The last shaft before the output of a robot's shoulder gearbox carries up to 508 N m in service, at up to 94 rpm, in an oil bath. Its taper roller bearings (25 × 52 × 16.25 mm) have their inner faces 26 and 95 mm from the gearbox's mounting face; on the same scale the output wheel (module 3, 96 teeth, 20°) lies at 29 to 63 mm with its axis 169.5 mm away, and the wheel that drives this shaft fills 67 to 95 mm with a 32 mm bore and a 10 × 8 × 20 mm key. Two gearboxes in each robot make 400 shafts a year.

Tooth force rules here. The centre distance gives 17 teeth of module 3, and 508 N m at 25.5 mm radius is 20 kN on 34 mm of face width. Case-hardened 16MnCr5 with ground flanks is chosen for that load, and the teeth are to be tested. The shaft is turned first, and its teeth are hobbed into it.

The teeth begin at 28 mm and run on to 67 mm, past the output wheel, so their end face is also the shoulder for the driving wheel. No separate spacer is needed.

The wheel is shrunk onto a 32.06 mm seat, with the key as a reserve. The keyseat is 5 mm deep and leaves a 27 mm circle, with 16 × 508,000 / (π × 27³) = 131 MPa in torsion. The bearing seats are 25.025 mm, tight in the cones.

CAD program (CadQuery, mm):

```python
"""Slow shaft."""

import math
import cadquery as cq

EDGE = 0.5  # lead-in chamfers
TIGHT = -0.02  # in a housing or shaft: small bearing seat N7, keyseat P9
KEYS = {12: (4, 4, 2.5), 14: (5, 5, 3), 24: (8, 7, 4), 32: (10, 8, 5)}  # DIN 6885 by shaft: width, height, depth in the shaft
TAPERS = {"30204": (20, 47, 15.25, 12, 14, 0.35, 6.3, 14), "30205": (25, 52, 16.25, 13, 15, 0.37, 6.3, 16), "32004": (20, 42, 15, 12, 15, 0.37, 5.2, 15),
          "32008": (40, 68, 19, 14.5, 19, 0.37, 6.6, 22), "32918": (90, 125, 23, 18, 23, 0.34, 8.2, 32), "32924": (120, 165, 29, 23, 29, 0.35, 10.5, 32)}
SHOULDER_STAGES = (1.25, 19, 114, 0.08), (2, 17, 90, 0.05), (3, 17, 96, 0.04)  # 179 : 1


def tip(module, count):
    return module * (count + 2)


def cone_seat(bore):
    """p6 under a taper roller bearing's cone."""
    return bore + (0.025 if bore <= 25 else 0.04)


def shrunk(bore):
    """A seat on which a warmed wheel carries twice its peak torque, before its key counts."""
    return bore + round(0.0018 * bore, 2)


def polar(radius, angle):
    return radius * math.cos(math.radians(angle)), radius * math.sin(math.radians(angle))


LEVELS = (26, 29, 63, 67, 91, 32, 50, 95)  # inner bearings, large wheel, middle wheel, first wheel, outer bearings
SHOULDER_KEYS = (LEVELS[3] + 14, LEVELS[0] + 12)


def stepped(start, steps, edge=EDGE):
    """The line along steps (diameter, end), with every outside corner chamfered."""
    line = []
    for k, (d, end) in enumerate(steps):
        r = d / 2
        before = r - steps[k - 1][0] / 2 if k else r
        after = r - steps[k + 1][0] / 2 if k + 1 < len(steps) else r
        line += [(r - edge, start), (r, start + edge)] if before > edge else [(r, start)]
        line += [(r, end - edge), (r - edge, end)] if after > edge else [(r, end)]
        start = end
    return line


def turned(start, outside):
    profile = [(0, start), *stepped(start, outside), (0, outside[-1][1])]
    return cq.Workplane("XZ").polyline(profile).close().revolve(360, (0, 0), (0, 1))


def flank(module, count, play, radius):
    """Half the angle that a 20 degree involute tooth takes at a radius. Each gear gives half the play."""
    pressure = math.radians(20)
    roll = math.acos(min(1, module * count / 2 * math.cos(pressure) / radius))
    return math.degrees((math.pi / 2 - play / 2 / module) / count + math.tan(pressure) - pressure - math.tan(roll) + roll)


def tooth_gaps(stage, start, end):
    """The gaps of a spur stage's pinion, which has a tooth on +x."""
    module, count, _, play = stage
    root, top = module * (count / 2 - 1.25), module * (count / 2 + 1.05)
    low = module * count / 2 * math.cos(math.radians(20))
    flare = math.degrees(0.2 * module / root)  # the hob leaves a pinion's teeth wider at the root
    spans = 6  # each arc of a flank takes two
    radii = [low + (top - low) * (k / spans) ** 2 for k in range(spans + 1)]

    def point(r, way, tooth):
        return polar(r, 360 * tooth / count + way * (flank(module, count, play, r) + flare * (r == root)))

    gaps = cq.Workplane("XY", origin=(0, 0, start)).circle(top + 0.2).moveTo(*point(root, -1, 0))
    for k in range(count):
        if k:
            gaps = gaps.lineTo(*point(root, -1, k))
        gaps = gaps.lineTo(*point(root + 0.3 * module, -1, k)).lineTo(*point(low, -1, k))
        for i in range(0, spans, 2):
            gaps = gaps.threePointArc(point(radii[i + 1], -1, k), point(radii[i + 2], -1, k))
        gaps = gaps.lineTo(*point(radii[-1], 1, k))
        for i in range(spans, 0, -2):
            gaps = gaps.threePointArc(point(radii[i - 1], 1, k), point(radii[i - 2], 1, k))
        gaps = gaps.lineTo(*point(root + 0.3 * module, 1, k)).lineTo(*point(root, 1, k))
    return gaps.close().extrude(end - start)


def make_key(d, length, middle, fit=0):
    width, height, depth = KEYS[d]
    return cq.Workplane("YZ", origin=(d / 2 - depth, 0, middle)).slot2D(length + fit, width + fit, 90).extrude(height)


def pinion_shaft(stage, bearing, levels, steps, teeth, seat, key_at):
    bore, _, width = TAPERS[bearing][:3]
    return (
        turned(levels[0] - width + 1, [(cone_seat(bore), levels[0]), *steps, (cone_seat(bore), levels[7] + width - 1)])
        .cut(make_key(seat, 20, key_at, TIGHT))
        .cut(tooth_gaps(stage, *teeth), clean=False)
    )


z = LEVELS

result = pinion_shaft(SHOULDER_STAGES[2], "30205", z, [(32, z[1] - 1), (tip(*SHOULDER_STAGES[2][:2]), z[3]), (shrunk(32), z[7])], (z[1] - 1, z[3]), 32, SHOULDER_KEYS[0])
```
